A 100 kg robot backs into things now and then. This bumper wraps one end of its base, softens the touch and works a ribbon switch that stops the drive.

From the middle of the base, y toward this end, z from the floor (mm):
- The shell's outside is at x ±230 and y 250, corners R66, lower edge z 46.
- The switch is stuck round the shell from z 49 to 64. It is 2.5 thick and closes at 3 N.
- The base plate's underside is at z 46, with screws up into it at (±203, 223), M4, and up through it into the shell at (±38, 240) and (±220, 112), 4.2.
- Castors below sweep 76.4 mm round (±115, 158) and are given 79.
- A stop button reaches y 258 and side trims reach x 243.5; the bumper must be touched before them.
- Side trims begin at y 101.
- Keep 35 mm of floor clearance, screw heads included.

Floor cleaner and scuffing are daily. 1,000 a year.

The part must bend at a light touch and spring back for years in floor cleaner, so it is pressed from EPDM in one piece.

Its section is an L. A ledge 3 mm thick runs 18 mm in under the base plate, where six 4.5 mm holes take the screws from below; arcs are cut from it where the castors sweep. An upstand rises outside the shell to z 65. Behind it a pocket from z 48.8 up holds the switch with 0.2 mm to spare, so the upstand is joined only at its foot and folds in on the switch.

The outside is at y 259 and x ±244, just beyond the stop button and the side trims. That makes the upstand 6.3 mm thick at the end and 11.3 mm at the sides, which are therefore stiffer; the force that closes the switch there needs a test. The lower outer edge is rounded by 6 mm and the upper by 4. The ends stop at y 102, clear of the trims.

The model, in build123d:

```python
"""Door end bumper."""

import math
from build123d import *

PANEL = 3  # heat-bent sheet
CLEAR = {2: 2.6, 3: 3.4, 4: 4.5, 5: 5.5, 6: 6.6}  # clearance holes
BASE_Z = 46
APRON_R = 66
APRON_HALF = 230
APRON_END = 250
BUMPER_HALF, BUMPER_END, BUMPER_Z, BUMPER_TOP, BUMPER_START, BUMPER_LEDGE = 244, 259, 43, 65, 102, 18
RIBBON_T = 2.5
RIBBON_Z = 49
BLOCK = 14
BLOCK_END_X = 38
BLOCK_SIDE_Y = 112
CASTOR_X, CASTOR_Y = 115, 158
CASTOR_SWING = 79


def level(z):
    return Plane.XY.offset(z)


def both(x, y):
    return [(x, y), (-x, y)]


def slab(x0=-600, x1=600, y0=-600, y1=600, z0=-600, z1=1200):
    return Solid.make_box(x1 - x0, y1 - y0, z1 - z0, Plane((x0, y0, z0)))


def circles(plane, *groups):
    """A sketch of holes; each group is a diameter and its centres."""
    with BuildSketch(plane) as sketch:
        for d, centres in groups:
            with Locations(*centres):
                Circle(d / 2)
    return sketch.sketch


def outline(plane, corners, radius=0, grow=0):
    """A polygon, grown all round; a corner may bring a radius of its own as a third number."""
    points = [Vector(*c[:2]) for c in corners]
    hand = math.copysign(1, sum(a.cross(b).Z for a, b in zip(points, points[1:] + points[:1])))
    moved, radii = [], []
    for k, p in enumerate(points):
        a, b = (p - points[k - 1]).normalized(), (points[(k + 1) % len(points)] - p).normalized()
        moved.append(p + Vector(a.Y + b.Y, -a.X - b.X) * (hand * grow / (1 + a.dot(b))))
        r = corners[k][2] if len(corners[k]) > 2 else radius
        radii.append(r and r + grow * math.copysign(1, hand * a.cross(b).Z))
    with BuildSketch(plane) as sketch:
        Polygon(*(moved if hand > 0 else moved[::-1]), align=None)
        for p, r in zip(moved, radii):
            if r > 0:
                fillet(sketch.vertices().sort_by_distance(p)[0], r)
    return sketch.sketch


def plan(z, half, front, far, r_front, r_far=None):
    """A rounded outline seen from above."""
    r_far = r_far or r_front
    return outline(level(z), [(-half, front, r_front), (half, front, r_front), (half, far, r_far), (-half, far, r_far)])


def rim_screws(half, end, wall, radius, way):
    """Screws round one end of the base: four in the shell's blocks, then two at the corners for the bumper."""
    corner = (radius - 10.5) / math.sqrt(2) - radius
    return both(BLOCK_END_X, way * (end - wall - BLOCK / 2)) + both(half - wall - BLOCK / 2, way * BLOCK_SIDE_Y) + both(half + corner, way * (end + corner))


APRON_SCREWS = rim_screws(APRON_HALF, APRON_END, PANEL, APRON_R, -1)


def grown(z, half, end, radius, by):
    return plan(z, half + by, -end - by, end + by, radius + by)


def bumper(half, end, radius, screws):
    """Rubber strip round one end of the base, with a ledge that is screwed under the base plate. Its upstand folds in on a ribbon switch."""
    with BuildPart() as strip:
        extrude(plan(BUMPER_Z, BUMPER_HALF, -BUMPER_END, BUMPER_END, radius + 5), BUMPER_TOP - BUMPER_Z)
        fillet(strip.edges().group_by(Axis.Z)[0], 6)
        fillet(strip.edges().group_by(Axis.Z)[-1], 4)
        extrude(grown(BASE_Z, half, end, radius, 0.2), BUMPER_TOP, mode=Mode.SUBTRACT)
        extrude(grown(RIBBON_Z - 0.2, half, end, radius, RIBBON_T + 0.2), BUMPER_TOP, mode=Mode.SUBTRACT)
        extrude(grown(0, half, end, radius, -BUMPER_LEDGE), BUMPER_TOP, mode=Mode.SUBTRACT)
        add(slab(y0=BUMPER_START), mode=Mode.INTERSECT)
        extrude(circles(Plane.XY, (CLEAR[4], screws)), BASE_Z, mode=Mode.SUBTRACT)
    return strip.part


with BuildPart() as strip:
    add(bumper(APRON_HALF, APRON_END, APRON_R, [(-x, -y) for x, y in APRON_SCREWS]))
    extrude(circles(Plane.XY, (2 * CASTOR_SWING, both(CASTOR_X, CASTOR_Y))), BASE_Z, mode=Mode.SUBTRACT)

result = strip.part
```
